- The fixed half of a meat grinder's cutting pair: meat is pressed into its openings and sheared by a turning knife.
- Trade size 5: body 54 mm across, 8 mm centre hole, 3 to 5 mm thick.
- Datum: the auger's axis. A 7.9 mm steel pin on the axis turns in the centre hole at about 150 rpm, and this is the auger's front bearing.
- The knife sweeps 46 mm across; its hub is 15 mm.
- Seat: 54.2 mm bore with two opposite notches, 6.3 mm wide at the floor and widening forward by 3° a side, open through a rim 57.2 mm across. The nut's bore around it is 60.8 mm. The seat is in the barrel, die-cast aluminium A380; with new parts the plate enters the rim by 1.8 mm and stands 1.4 mm proud, to leave room for wear.
- The nut's lip covers everything beyond 48.7 mm across.
- Torque if a bone locks knife and plate: 12 N m running, 39 N m in a jam.
- Mince of 4 to 5 mm; raw meat, washing by hand. 100,000 a year.

A cutting edge that stays sharp in wet meat calls for hardened stainless, here type 420. The plate is fineblanked and drilled, then hardened, and ground on both faces and in the centre hole, because the knife and the pin run there.

At 3.2 mm it is near the thin end of the trade range, so the meat has short holes to pass. There are 34 holes of 4.2 mm: 20 on a 19 mm radius and 14 on 13.2 mm. They end at 21.1 mm radius, inside the knife's sweep and clear of the nut's lip. The thinnest web between them is 1.6 mm.

Six equally spaced tabs, 6 mm wide and 57.2 mm over their ends, key the plate in its seat. At 39 N m each takes about 235 N if all six share alike, which is 12 MPa of shear over 6 × 3.2 mm. Their corners and roots are rounded by 0.2 mm, which leaves 1.25 mm of flat flank.

The notches, not the tabs, set this number and these small roundings, because the aluminium yields at about 160 MPa. Two tabs rounded by 0.6 mm would have only 0.53 mm of flat flank. Even if each flank bore over the whole 1.8 mm that enters the rim, it would press on the aluminium with about 730 MPa at 39 N m and 220 MPa at 12 N m. Each of the six flanks bears over 1.1 × 1.8 mm, which is about 120 MPa in a jam if all six share alike. The tabs that touch first bed into the aluminium by some hundredths of a millimetre until the others help; five flanks at 160 MPa hold 44 N m. A plainly blanked flank is smooth over only a third to a half of its thickness and leans back over the rest, so the outline is fineblanked.

The barrel's designer is asked for six equally spaced notches in place of the two; without them this plate doesn't enter its seat. They are 6.3 mm wide and milled, not cast, across the rim in three passes down to the seat's floor, with their inner edges broken by 0.2 mm to clear the tabs' roots. Milled flanks are parallel to the axis; cast ones lean by 3°, so at first only the tab's rear edge would touch.

CAD program (FreeCAD, mm):

```python
"""Hole plate."""

import FreeCAD as App
import Part
from FreeCAD import Vector
from math import cos, radians, sin

PLATE_D, PLATE_T, PLATE_BORE, PLATE_TAB = 54, 3.2, 8, (57.2, 6)  # size 5 cutting set
HOLE_D, HOLE_RINGS = 4.2, ((19, 20), (13.2, 14))

Z = Vector(0, 0, 1)


def polar(r, angle):
    return r * cos(radians(angle)), r * sin(radians(angle))


def plate_holes():
    return [polar(r, 90 + 360 * i / count) for r, count in HOLE_RINGS for i in range(count)]


def plate_blank():
    length = PLATE_TAB[0] + 1
    tabs = Part.makeBox(PLATE_TAB[1], length, PLATE_T, Vector(-PLATE_TAB[1] / 2, -length / 2, 0))
    tabs = tabs.common(Part.makeCylinder(PLATE_TAB[0] / 2, PLATE_T))
    # Turned to put the cylinder's seam under a tab
    disc = Part.makeCylinder(PLATE_D / 2, PLATE_T).rotated(Vector(), Z, 90)
    # Three opposite pairs, so that the barrel's aluminium notches hold in a jam
    blank = disc.multiFuse([tabs.rotated(Vector(), Z, angle) for angle in (0, 60, 120)])
    blank = blank.removeSplitter().Solids[0]
    edges = [e for e in blank.Edges if e.BoundBox.ZLength > PLATE_T / 2]  # tab corners and roots
    return blank.makeFillet(0.2, edges)  # small, to leave the flanks flat


def hole(d, x, y):
    return Part.makeCylinder(d / 2, PLATE_T + 2, Vector(x, y, -1))


holes = [hole(PLATE_BORE, 0, 0)] + [hole(HOLE_D, x, y) for x, y in plate_holes()]
result = plate_blank().cut(holes)
Part.show(result)
```
